Needed: the upper hinge part of a moulded door that two links carry out of its opening.

- Datum: the crank pin's axis, at the underside of the links' bush flanges; x to the right, y to the rear, z up.
- Pins: 5.96 mm, headed, pushed up from below. The crank pin is at 0, 0; the guide pin at x -71, y 45.
- Door: four bosses for 2.9 mm thread-forming screws, their faces at y -13, at x 20, -16, -52 and -88, z 6.2.
- Leave 0.3 mm of play under the bush flanges.
- Room: up to z 12, where the doorway begins, and down to z -5.5, where the cargo liner lies. Pin heads, 1.5 mm high, need part of it.
- Load: a guest pulls the door's head forward with 150 N, in line with the crank pin.
- The door's gaps must be adjustable by about 0.3 mm.
- Volume: 2,000 a year.

Pins stand upright and the screws lie level, so the part is an angle: 2 mm galvanised sheet, laser cut and bent once. Both 6 mm pin holes are reamed in one jig, because their 84 mm spacing steers the door.

The level leg lies 0.3 mm under the bushes and tapers to a tongue round the far guide pin. With the pin heads it reaches down to z -3.8, clear of the liner. The upright leg is 13 mm high over all and ends at z 10.7, under the doorway.

The pull acts about 7.5 mm from the screw line: 150 × 7.5 = 1,125 N mm. Over the full 122 mm width that is 14 MPa; if only 40 mm next to the pin worked, it would be 42 MPa, still low for this steel.

Screw holes are 3.6 mm for 2.9 mm screws, which gives 0.35 mm each way to set the gaps.

CAD program (OpenSCAD, mm):

```openscad
/*
Head bracket, drawn upside down, so x and z run against the brief's.

The crank pin is at x 24, y -165; the level leg's face toward the links lies on z = 0.
*/

$fn = 96;
eps = 0.01;

SHEET_LEAD_IN = 0.3;
CRANK_TIP = [-24, -165];
GUIDE_TIP = [-95, -120];
PIVOT_BUSH_D = 6;
HINGE_T = 2;
HINGE_H = 13;
HINGE_SCREW = 6.5;
HINGE_HOLE = 3.6;
HEAD_SCREW_XS = [-112 : 36 : -4];
HEAD_BRACKET_Y = -178;

HEAD_PIVOTS = [for (tip = [CRANK_TIP, GUIDE_TIP]) [-tip.x, tip.y]];  // this bracket is fitted upside down
y = HEAD_BRACKET_Y;
screw_xs = [for (x = HEAD_SCREW_XS) -x];
pivots = HEAD_PIVOTS;

left = min(screw_xs) - 7;
right = max(screw_xs) + 7;

function arc(centre, r, from, to, steps = $fn / 4) =
    [for (i = [0 : steps])
        let (a = from + (to - from) * i / steps)
        centre + r * [cos(a), sin(a)]];

// The bent sheet's section, with y to the right and z up.
module section(t, height, length) {
    bend = [y + 2 * t, -t];
    polygon(concat(
        [[y, t - height]],
        arc(bend, 2 * t, 180, 90),
        [[y + length, t], [y + length, 0]],
        arc(bend, t, 90, 180),
        [[y + t, t - height]]
    ));
}

module outline() {
    far = pivots[1];
    polygon([
        [left, y - 1], [right, y - 1], [right, y + 20],
        [far.x + 10, far.y + 9], [far.x - 10, far.y + 9], [left, y + 20]
    ]);
}

// A fitting hole through a plate, with a lead-in on the side where its part goes in.
module reamed(at, d, t, lead) {
    translate([at.x, at.y, -eps])
        cylinder(d = d, h = t + 2 * eps);
    translate([at.x, at.y, t - 2 * lead])
        cylinder(r1 = d / 2 - lead, r2 = d / 2 + lead + eps, h = 2 * lead + eps);
}

difference() {
    intersection() {
        translate([left - eps, 0, 0])
            rotate([90, 0, 90])
                linear_extrude(right - left + 2 * eps)
                    section(HINGE_T, HINGE_H, 80);
        translate([0, 0, -HINGE_H])
            linear_extrude(2 * HINGE_H)
                outline();
    }
    for (pivot = pivots)
        reamed(pivot, PIVOT_BUSH_D, HINGE_T, SHEET_LEAD_IN);
    for (x = screw_xs)  // wide enough to set the door's gaps
        translate([x, y - eps, -HINGE_SCREW])
            rotate([-90, 0, 0])
                cylinder(d = HINGE_HOLE, h = HINGE_T + 2 * eps);
}
```
